- Design the lower half of a handle on a robot's wrist, gripped by a bare hand pushing with up to 150 N.
- Datum: the tool axis, with Y outward along the handle, X across, and the seam with the upper half at height 0. Heights count downward.
- The handle meets a round metal barrel of 43 mm radius about the tool axis.
- Inside is a metal bracket, 42 mm wide, from Y = 40.5 to 83. Its lower face lies at height 4.5, and it has 3.4 mm holes at (±17, 78).
- 2.2 × 16 tapping screws enter from below, pass those holes and bite in the upper half.
- Two button caps, 28 × 12 mm, centred on the seam at Y = 66, move in and out through the sides.
- A gripper's case may lie below, from height 20.
- Indoor use, 1,500 a year.

A hand wants a rounded, warm surface, and the metal bracket takes the force. A PC-ABS moulding with 2 mm walls is enough.

The half is 14 mm deep, which leaves 6 mm to a gripper below. It narrows from the barrel to 54 mm between its sides' lines at Y = 89. The sides lean in by 0.6 mm over the first 10 mm and then fall away in two flat bevels, with blunt edges of 136° or more between them, which suits the fingers and frees the part from its mould. Towards the robot it is cut to a slight cone, of 43.14 mm radius at the seam and 43.38 mm at the underside, so it stands only 0.14 to 0.38 mm off the barrel.

Two posts, 7.6 mm thick, stand on the bracket. The screw heads sit in wells on a 2.4 mm floor, so each screw clamps the post directly onto metal.

Each side has half a button window with about 0.25 mm of play round the cap. It is open at the seam, so no slide is needed. The seam's edge stops 0.1 mm short, so the posts touch the bracket first.

CAD program (FreeCAD, mm):

```python
"""Grip lower half. The origin lies on the tool axis, 24 mm below the seam, and Z points down: the brief's height 0 is at Z = -24."""

import FreeCAD as App
import Part
from FreeCAD import Vector
from math import radians, sin, tan

DRAFT, END_DRAFT = 1.0, 0.6
TOOL_R = 43
GRIP_Z, GRIP_TIP, GRIP_SEAM = -24, 89, 0.2
GRIP_ROWS = [(0, 0), (10, 0.6), (13, 1.8), (14, 4)]  # from the seam: depth, inset
GRIP_HALF = (35, 27)  # at the root and at the tip
GRIP_SCREWS, GRIP_FLOOR = [(-17, 78), (17, 78)], 2.4
BRACKET = (21, 59, 83, 9)
SIDE_BUTTON = (66, 28, 12, 3.5)  # y, length, width, height


def rod(d, start, length, draft):
    """A cone that widens along its way."""
    return Part.makeCone(d / 2, d / 2 + length * tan(radians(draft)), length, start)


def rounded_wire(corners, r):
    arcs = []
    for k, corner in enumerate(corners):
        back = (corners[k - 1] - corner).normalize()
        ahead = (corners[(k + 1) % len(corners)] - corner).normalize()
        half_angle = back.getAngle(ahead) / 2
        reach = r / tan(half_angle)
        middle = corner + (back + ahead).normalize() * (r / sin(half_angle) - r)
        arcs.append(Part.Arc(corner + back * reach, middle, corner + ahead * reach))
    edges = []
    for k, arc in enumerate(arcs):
        following = arcs[(k + 1) % len(arcs)]
        edges += [arc.toShape(), Part.LineSegment(arc.EndPoint, following.StartPoint).toShape()]
    return Part.Wire(edges)


def screw_pocket(d, floor, head_d, top, place, start=-2):
    """What a stepped core pin leaves: the shank's hole up to the floor, and the well of the head."""
    lean = tan(radians(END_DRAFT))
    taper = (floor - start) / 2 * lean
    shank = Part.makeCone(d / 2 - taper, d / 2 + taper, floor - start, place + Vector(0, 0, start))
    head = Part.makeCone(head_d / 2, head_d / 2 + (top - floor) * lean, top - floor, place + Vector(0, 0, floor))
    return shank.fuse(head)


def side_window(side):
    y, length, width, _ = SIDE_BUTTON
    sections = []
    for out, play in ((3, 0.4), (30, 1.1)):
        x = side * (BRACKET[0] + out)
        dy, dz = (length + play) / 2, (width + play) / 2
        sections.append(rounded_wire([
            Vector(x, y - dy, GRIP_Z - dz),
            Vector(x, y + dy, GRIP_Z - dz),
            Vector(x, y + dy, GRIP_Z + dz),
            Vector(x, y - dy, GRIP_Z + dz),
        ], 3.3))
    return Part.makeLoft(sections, True, True)


def grip_body(wall=0):
    root, tip = GRIP_HALF
    sections = []
    for depth, inset in GRIP_ROWS:
        z = GRIP_Z + (depth - wall if depth else -1 - wall)
        inward = inset + wall
        sections.append(rounded_wire([
            Vector(inward - root, 14, z),
            Vector(root - inward, 14, z),
            Vector(tip - inward, GRIP_TIP - inward, z),
            Vector(inward - tip, GRIP_TIP - inward, z),
        ], 8 - inward))
    return Part.makeLoft(sections, True, True)


def make_grip_lower_half():
    foot = GRIP_Z + BRACKET[3] / 2
    posts = [rod(7.6, Vector(x, y, foot), 14, DRAFT) for x, y in GRIP_SCREWS]
    room = grip_body(2).cut(posts)
    windows = [side_window(side) for side in (-1, 1)]
    body = rod(2 * TOOL_R + 0.1, Vector(0, 0, GRIP_Z - 5), 40, DRAFT)
    pockets = [screw_pocket(2.6, GRIP_FLOOR, 4.8, 14, Vector(x, y, foot), -1) for x, y in GRIP_SCREWS]
    beyond = Part.makeBox(800, 800, 400, Vector(-400, -400, GRIP_Z + GRIP_SEAM / 2 - 400))

    piece = grip_body().cut(beyond)
    for hollow in (*windows, room, body, *pockets):
        piece = piece.cut(hollow)
    return piece


result = make_grip_lower_half()
Part.show(result)
```
